- Closes the top of a small gripper and keeps its two sliding racks down in their ways.
- Datum: gripper centre line at its mounting face, z toward the fingers.
- Body below: top face at z = 65, 78 × 40 mm with 3 mm corners, M3 threads 7.5 deep at x = ±33, y = 0.
- Each rack has an upright lug that must pass through: 20 × 6.5 with round ends. Shut, they stand at x = 12, y = 13.75 and at x = −12, y = −13.75. Each moves 14 outward and needs a firm stop at both ends.
- Fingers sweep across at z = 71.3, also over the threads.
- Each rack pushes up with about 90 N while gripping, and slides on the underside in grease.
- One per gripper, 200 a year.

This piece is lid, upper guide and end stop in one. A plate of 6061 is enough, milled from the top and faced below. Hard anodising protects the faces on which lugs and racks slide.

It follows the body's 78 × 40 outline and is 6 thick, which leaves 0.3 under the fingers. Screw heads would foul them, so both M3 screws are countersunk.

Each slot is the lug's length plus its travel, 20 + 14 = 34, and 6.6 wide, for 0.05 of play on each side. Its round ends match the lug's, so the stop is a surface and not a line. About 3 mm of metal remains outside the slots.

With both racks pushing at mid-span between the screws, bending is 180 × 66 / 4 = 2970 N mm. Even on the section narrowed by one slot that gives 15 MPa. When the jaws open, part of each slot is bare, so dust can get in.

CAD program (FreeCAD, mm):

```python
"""Gripper cover."""

from math import cos, radians, sin

import FreeCAD as App
import Part
from FreeCAD import Vector

BREAK = 0.3
CLEAR = {3: 3.4, 4: 4.5, 5: 5.5, 6: 6.6, 8: 9, 10: 11}
SUNK_HEAD = 2.24  # ISO 10642, times the thread
SUNK = 0.4  # how far a countersunk head lies under the surface
BODY_L = 78
BODY_W = 40
BODY_TOP = 65
BODY_CORNER = 3
COVER_T = 6
COVER_SCREW_X = 33
STROKE = 14
RACK_BACK = 17
SLIDE_PLAY = 0.05
LUG_L = 20
LUG_W = 6.5
LUG_X = 12
LUG_Y = RACK_BACK - LUG_W / 2
LUG_SLOT = LUG_W + 2 * SLIDE_PLAY


def polar(radius, angle, z=0):
    return Vector(radius * cos(radians(angle)), radius * sin(radians(angle)), z)


def bolt_circle(pcd, count, z, start=0):
    return [polar(pcd / 2, start + 360 * k / count, z) for k in range(count)]


def bored(shape, places, d, depth):
    return shape.cut([Part.makeCylinder(d / 2, depth, place - Vector(0, 0, depth)) for place in places])


def sink_d(m):
    return SUNK_HEAD * m + 2 * SUNK


def countersunk(shape, places, m, depth):
    top = sink_d(m) + 2 * BREAK
    height = (top - m) / 2
    places = [place + Vector(0, 0, BREAK) for place in places]
    shape = shape.cut([Part.makeCone(m / 2, top / 2, height, place - Vector(0, 0, height)) for place in places])
    return bored(shape, places, CLEAR[m], depth + BREAK)


def cover_holes(z):
    return bolt_circle(2 * COVER_SCREW_X, 2, z)


def lug_slots():
    return [Vector(side * (LUG_X + STROKE / 2), side * LUG_Y, BODY_TOP) for side in (1, -1)]


def slot(centre, length, width, height):
    r = width / 2
    x = length / 2 - r
    a, b = centre + Vector(-x, -r, 0), centre + Vector(x, -r, 0)
    c, d = centre + Vector(x, r, 0), centre + Vector(-x, r, 0)
    wire = Part.Wire([
        Part.LineSegment(a, b).toShape(),
        Part.Arc(b, centre + Vector(x + r, 0, 0), c).toShape(),
        Part.LineSegment(c, d).toShape(),
        Part.Arc(d, centre + Vector(-x - r, 0, 0), a).toShape(),
    ])
    return Part.Face(wire).extrude(Vector(0, 0, height))


cover = Part.makeBox(BODY_L, BODY_W, COVER_T, Vector(-BODY_L / 2, -BODY_W / 2, BODY_TOP))
corners = [e for e in cover.Edges if e.BoundBox.ZLength > COVER_T / 2]
cover = cover.makeFillet(BODY_CORNER, corners)
cover = cover.cut([slot(place, LUG_L + STROKE, LUG_SLOT, COVER_T) for place in lug_slots()])
cover = countersunk(cover, cover_holes(BODY_TOP + COVER_T), 3, COVER_T)

result = cover
Part.show(result)
```
